- Carries the tread of a driven wheel on an indoor robot and passes the drive torque to it.
- Datum: the shaft's shoulder, 25 mm in diameter; distances run outward from it.
- Shaft: 20 mm in diameter, 29 mm long, with an M8 thread in its end. Its key is 6 mm wide, lies from 2 to 27 mm and stands 2.5 mm proud.
- An M8 cap screw and a 30 x 3 mm washer hold the wheel on. They must stay inside the wheel's outer face.
- Tread: a bonded polyurethane ring, 200 mm outside, 170 mm inside, from 0 to 50 mm.
- Loads: 20 N m steady, 58 N m peak, up to 700 N upright.
- Dry factory halls; 60 a year.

The key decides the material. At 58 N m it presses with 58/0.010 = 5.8 kN on 25 x 2.5 mm of keyway, or 93 MPa, which 6061-T6 carries well below yield. So the hub is turned from aluminium, its keyway broached, with no steel insert.

The rim is 170 mm across and the full 50 mm wide, to back the whole tread. The web is 30 mm thick, 1 mm more than the shaft is long, so the washer clamps the hub and not the shaft's end. Outside the web a recess of 152 mm leaves a 9 mm rim; washer and screw head end at 41 mm, inside the 50.

Six holes of 25 mm on a 100 mm circle, drilled in a jig, take out 0.24 kg and leave 25 mm of web between them.

The model, in CadQuery:

```python
"""Wheel hub."""

import cadquery as cq

WHEEL_W = 50
RIM_D = 170
AXLE_D = 20
KEY_W = 6
KEYWAY = 12.8
HUB_L = 30
HUB_DISH = 152
HUB_HOLES_D = 25
HUB_HOLES_PCD = 100
LEAD_IN = 0.5

hub = (
    cq.Workplane("XY")
    .circle(RIM_D / 2)
    .extrude(WHEEL_W)
    .edges("%CIRCLE")
    .chamfer(LEAD_IN)
    .faces(">Z")
    .workplane()
    .circle(HUB_DISH / 2)
    .cutBlind(HUB_L - WHEEL_W)
    .faces("<Z")
    .workplane()
    .hole(AXLE_D)
    .faces("<Z")
    .edges(cq.selectors.RadiusNthSelector(0))
    .chamfer(LEAD_IN)
)

keyway = cq.Workplane("XY").box(KEYWAY, KEY_W, HUB_L, centered=(False, True, False))
hub = hub.cut(keyway)  # DIN 6885 keyway

hub = (
    hub.faces("<Z")
    .workplane(origin=(0, 0, 0))
    .polarArray(HUB_HOLES_PCD / 2, 0, 360, 6)
    .hole(HUB_HOLES_D)
)

result = hub
```
